On a vehicle's lift, a gearmotor drives a ball screw through two spur gears. This part closes the screw's bearing housing and carries the gearmotor beside it.

Datum: screw axis and the housing's front face, seen from the front.

- Housing: M6 threads at 24 mm left and right, 24 mm up and down. The part keeps the bearings' 47 mm outer rings in their bore. A 32 mm nut turns with the screw and stands 5.5 mm out of the face.
- Gearmotor: its axis is 74.3 mm left and 10.4 mm up. It has a 50 mm pilot and four M5 threads on a 70 mm circle, at 45 degrees, and its flange is level with the housing's face. It weighs 2.75 kg and gives 6 Nm, 12 Nm at peak.
- The gears, 20 mm wide, turn from 11.5 mm ahead of the face.
- 1,500 a year.

Housing face and motor flange lie in one plane, so a single flat plate can cap the bearings and hold the motor. It also sets the gears' 75 mm centre distance: the motor's 50 mm hole is bored after laser cutting, to fit the pilot, and countersunk screws centre the plate on the housing.

The plate is S355, 8 mm thick and about 142 x 78 mm. The gears start 11.5 mm out, which leaves 3.5 mm; a cap screw's head would touch the large gear, so all eight screws are countersunk. The thickness holds the M6 seats, 3.7 mm deep, with metal to spare below.

Round the screw the hole is 42 mm: it clears the turning nut by 5 mm and still covers 2.5 mm of the bearing rings' edge. The peak torque gives 12 / 0.025 = 480 N at the teeth, in the plane of the plate, where it is stiffest.

The model, in build123d:

```python
"""Motor plate. Caps the thrust bearings and carries the lift gearmotor; seen from the front."""

import math
from build123d import *

CLEAR = {3: 3.4, 4: 4.5, 5: 5.5, 6: 6.6, 8: 9}
CAP_SCREW = 24
MOTOR_PLATE_T = 8
MODULE = 2
PINION_TEETH = 25
GEAR_TEETH = 50
LIFT_MOTOR_ANGLE = 8
REDUCER_PILOT, REDUCER_PCD = 50, 70
UP = (0, 0, 1)
RIGHT = (1, 0, 0)
UNDER = (Align.CENTER, Align.CENTER, Align.MAX)
CUT = Mode.SUBTRACT


def polar(radius, angle):
    return radius * math.cos(math.radians(angle)), radius * math.sin(math.radians(angle))


def bolt_circle(diameter, count, start=0):
    return [polar(diameter / 2, start + 360 * k / count) for k in range(count)]


def corners(x, y):
    return [(x, y), (-x, y), (x, -y), (-x, -y)]


def at(x, y, z, way=UP):
    """A place whose z points along way; if that is level, its y points up."""
    return Plane((x, y, z), RIGHT if abs(way[2]) == 1 else Vector(UP).cross(Vector(way)), way).location


def over(points, z):
    return [at(x, y, z) for x, y in points]


def area(x0, x1, y0, y1, radius=0, mode=Mode.ADD):
    with Locations(((x0 + x1) / 2, (y0 + y1) / 2)):
        if radius:
            RectangleRounded(abs(x1 - x0), abs(y1 - y0), radius, mode=mode)
        else:
            Rectangle(abs(x1 - x0), abs(y1 - y0), mode=mode)


def circles(points, diameter, mode=CUT):
    with Locations(*points):
        Circle(diameter / 2, mode=mode)


def drilled(places, diameter, depth):
    with Locations(*places):
        Cylinder(diameter / 2, depth, align=UNDER, mode=CUT)


def countersunk(places, size, depth):
    """Seats for ISO 10642 heads."""
    drilled(places, CLEAR[size], depth)
    with Locations(*places):
        Cone(size / 2, 1.12 * size, 0.62 * size, align=UNDER, mode=CUT)


LIFT_MOTOR = polar(MODULE * (PINION_TEETH + GEAR_TEETH) / 2, LIFT_MOTOR_ANGLE)
REDUCER_SCREWS = bolt_circle(REDUCER_PCD, 4, 45)

x, y = -LIFT_MOTOR[0], LIFT_MOTOR[1]
with BuildPart() as part:
    with BuildSketch():
        area(x - 34, 34, -34, y + 34, 6)
        Circle(21, mode=CUT)
        circles([(x, y)], REDUCER_PILOT)  # H7 pilot of a size 60 reducer
    extrude(amount=MOTOR_PLATE_T)
    countersunk(over(corners(CAP_SCREW, CAP_SCREW), MOTOR_PLATE_T), 6, MOTOR_PLATE_T)
    countersunk([(x + u, y + v, MOTOR_PLATE_T) for u, v in REDUCER_SCREWS], 5, MOTOR_PLATE_T)

result = part.part
```
